Degrees on a miter gauge's turning plate are read against this pointer, which must stand still with the bar beneath. With the pivot's axis and the plate's top as datum, it is clamped at the pivot by an M6 screw on a flange 18 mm across, whose top is at 1.7 mm. An M6 stud passes through it 50 mm behind the pivot, where the foot of a clamping handle, 21 mm across, presses it onto the plate with up to 1.8 kN. The single-degree ticks lie between 80 and 84 mm radius, and the reading line is 15° clockwise of the stud in plan. Screw heads on the plate, 7.6 mm across and 3 mm high at 22 mm radius, come within 30° of the line from pivot to stud. The zero must be adjustable by a fraction of a degree. It works in sawdust, and 1,500 are made a year.

One strip can serve as both pointer and handle washer if it steps down from the flange to the plate. Stainless 304 sheet, 1 mm thick, stands the handle's rubbing without a coating. It is laser cut, joggled on the brake and tumbled.

The eye is 14 mm across with a 6.1 mm bore, a close fit on the pivot screw. The strap is 10 mm wide and passes the screw heads with about 2 mm to spare. The joggle drops 1.7 mm at a gentle 15°, starting 28 mm from the pivot, well outside the flange.

A 22 mm pad carries the whole of the handle's foot. Its 6.6 mm hole leaves 0.3 mm each way round the stud, which at 50 mm gives about 0.3° for setting the zero.

The needle tapers at 24° to a point rounded by 0.3 mm. It ends at about 81 mm radius, over the inner ends of the ticks.

The model, in OpenSCAD:

```openscad
// Pointer. The pivot screw clamps its eye on the bush, so that it stands still with the bar; its needle lies on the dial.

$fn = 96;

CLEAR = 6.6;  // clearance hole of an M6 screw
PLATE_R = 90;
FLANGE_T = 1.5;
BUSH_BORE = 6.1;
HEAD_PLAY = 0.2;
ARC_R = 50;
INDEX = 15;  // the pointer and the scale's zero stand beside the bar
POINTER_T = 1;
POINTER_EYE = 14;
POINTER_W = 10;
POINTER_PAD = 22;
NEEDLE_R = 82;
NEEDLE_L = 30;
NEEDLE_FLANK = 12;
NEEDLE_TIP = 0.3;
NEEDLE_HEEL = 5;
JOG_Y = 28;
JOG_ANGLE = 15;
JOG_R = 1;
JOG_H = HEAD_PLAY + FLANGE_T;  // it steps down from the bush to the plate
JOG_L = JOG_H / tan(JOG_ANGLE);

// A step in plan, at an angle from +y toward +x.
function toward(angle, length = 1) = length * [sin(angle), cos(angle)];

function unit(v) = v / norm(v);

// Centre of the fillet of radius r in the corner between the edges to a and b.
function fillet_centre(corner, a, b, r) =
    let (u = unit(a - corner), v = unit(b - corner))
    corner + r * (u + v) / abs(u.x * v.y - u.y * v.x);

function arc(centre, r, start, end, steps = 4) =
    [for (i = [0 : steps]) centre + toward(start + (end - start) * i / steps, r)];

module needle() {
    tip = toward(INDEX, NEEDLE_R);
    heel = tip - toward(INDEX - NEEDLE_FLANK, NEEDLE_L);
    root = tip - toward(INDEX + NEEDLE_FLANK, NEEDLE_L);
    tail = [0, ARC_R - POINTER_PAD / 2 + 1];
    tip_centre = fillet_centre(tip, root, heel, NEEDLE_TIP);
    heel_centre = fillet_centre(heel, tip, tail, NEEDLE_HEEL);

    hull() {
        polygon([tip_centre, root, heel_centre]);
        translate(tip_centre) circle(NEEDLE_TIP);
        translate(heel_centre) circle(NEEDLE_HEEL);
    }
    hull() {
        polygon([root, tail, heel_centre]);
        translate(heel_centre) circle(NEEDLE_HEEL);
    }
}

module pointer_outline() {
    difference() {
        union() {
            needle();
            circle(d = POINTER_EYE);
            translate([-POINTER_W / 2, 0]) square([POINTER_W, ARC_R]);
            translate([0, ARC_R]) circle(d = POINTER_PAD);
        }
        circle(d = BUSH_BORE);
        // with play to zero the needle
        translate([0, ARC_R]) circle(d = CLEAR);
    }
}

half = POINTER_T / 2;
low = half;
high = JOG_H + half;
setback = (JOG_R + half) * tan(JOG_ANGLE / 2);  // from a bend's corner to the start of its arc
upper_bend = [JOG_Y - setback, high - half - JOG_R];
lower_bend = [JOG_Y + JOG_L + setback, low + half + JOG_R];

// side view, y across and z up
module strip() {
    polygon(concat(
        [[-POINTER_EYE, high + half]],
        arc(upper_bend, JOG_R + POINTER_T, 0, JOG_ANGLE),
        arc(lower_bend, JOG_R, 180 + JOG_ANGLE, 180),
        [[PLATE_R, low + half], [PLATE_R, low - half]],
        arc(lower_bend, JOG_R + POINTER_T, 180, 180 + JOG_ANGLE),
        arc(upper_bend, JOG_R, JOG_ANGLE, 0),
        [[-POINTER_EYE, high - half]]
    ));
}

intersection() {
    rotate([90, 0, 90])
        linear_extrude(height = 2 * ARC_R, center = true) strip();
    linear_extrude(height = 4 * high, center = true) pointer_outline();
}
```
